One bolt holds a suspended camera dolly to its rope hub. A socket reaches its head from below, through a threaded opening in a beam. This part closes that opening.

- Opening: M36 × 1.5, right through a 12.7 mm thick beam. Datum: the beam's underside.
- The bolt's head swings above the opening. Its lowest point comes to 9.5 mm above the datum.
- Two Ø8 holes for safety wires lie 38 mm either side of the opening's centre and must stay free.
- Riggers take it off by hand for inspection, and must see from the ground that it is in place.
- No load but its own weight and vibration; rain.
- Ten a year.

The neck must stay clear of the swinging bolt head. At 9 mm long it ends 0.5 mm below the head's lowest point and still gives about four turns of M36 × 1.5 above the 3 mm relief. The relief lets the shoulder close flat on the beam.

The body is Ø52 × 30 mm, enough to grip by hand. Its edge is 26 mm from the centre, well inside the wire holes, which begin at 34 mm. A 21 mm radius rounds the lower end, so no edge catches a sleeve or a lead.

It is turned from 6061 in two chuckings: thread and bore first, then the dome, with the thread held in a bush. A Ø28 bore 25 mm deep takes out about 40 g and leaves 2.75 mm of wall at the relief. Red anodising makes it visible from the ground, with the thread masked.

Only hand tightness keeps the 120 g cap from shaking loose. With nothing to catch it, it would fall on whoever is below, and without a drain its bore would be a cup that holds 15 ml of rain. So two Ø4 holes, 12 mm apart about the centre, go through the 14 mm floor of the bore. They drain it, and they take a 1.5 mm steel lanyard, looped through both and closed round one of the safety wires, which pass 14 mm below the beam. The holes are drilled last, and their edges are rounded to spare the lanyard. A swivel in the lanyard lets the cap unscrew.

The lanyard is 100 mm long from the wire to the bore's floor. A loose cap then hangs down to 14 + 100 + 25 = 139 mm below the beam, clear of the pan dome, whose crown is at 152 mm. On 150 mm it would knock on the dome. The safety wire is slack, though: if the cap draws it down by more than 152 - 139 = 13 mm, it still knocks on the dome, but it stays caught.

The model, in FreeCAD:

```python
"""Red cap. Closes the opening through which a socket reaches the head of the rope hub's bolt.

Drawn upside down: z = 0 is the beam's underside, and +Z points down.
"""

import math

import FreeCAD as App
import Part
from FreeCAD import Vector

Z = Vector(0, 0, 1)
LEAD_IN = 0.5
CAP_THREAD = (36, 1.5)
RED_CAP_D, RED_CAP_H, RED_CAP_R, RED_CAP_NECK, RED_CAP_RELIEF = 52, 30, 21, 9, (33.5, -3, 0)
RED_CAP_BORE = [(28, -RED_CAP_NECK, 16)]
RED_CAP_EYES = (4, 12)  # two holes that drain the bore and take the lanyard: diameter, span


def point(r, z):
    return Vector(0, r, z)


d, z0, z1 = RED_CAP_BORE[0]
cap_r = RED_CAP_D / 2
thread_r = CAP_THREAD[0] / 2
relief_d, relief_z0, relief_z1 = RED_CAP_RELIEF

# Centre of the rounding between the cap's side and its top
round_r, round_z = cap_r - RED_CAP_R, RED_CAP_H - RED_CAP_R
diagonal = RED_CAP_R * math.sqrt(0.5)

outline = Part.makePolygon([
    point(round_r, RED_CAP_H),
    point(0, RED_CAP_H),
    point(0, z1),
    point(d / 2, z1),
    point(d / 2, z0 + LEAD_IN),
    point(d / 2 + LEAD_IN, z0),
    point(thread_r - LEAD_IN, z0),
    point(thread_r, z0 + LEAD_IN),
    point(thread_r, relief_z0),
    point(relief_d / 2, relief_z0),
    point(relief_d / 2, relief_z1),
    point(cap_r, relief_z1),
    point(cap_r, round_z),
])
rounding = Part.Arc(
    point(cap_r, round_z),
    point(round_r + diagonal, round_z + diagonal),
    point(round_r, RED_CAP_H),
).toShape()

section = Part.Face(Part.Wire(outline.Edges + [rounding]))
piece = section.revolve(Vector(0, 0, 0), Z, 360)

for x in (-RED_CAP_EYES[1] / 2, RED_CAP_EYES[1] / 2):
    eye = Part.makeCylinder(RED_CAP_EYES[0] / 2, RED_CAP_H - z1 + 1.2, Vector(x, 0, z1 - 0.6), Z)
    piece = piece.cut(eye)

result = piece
Part.show(result)
```
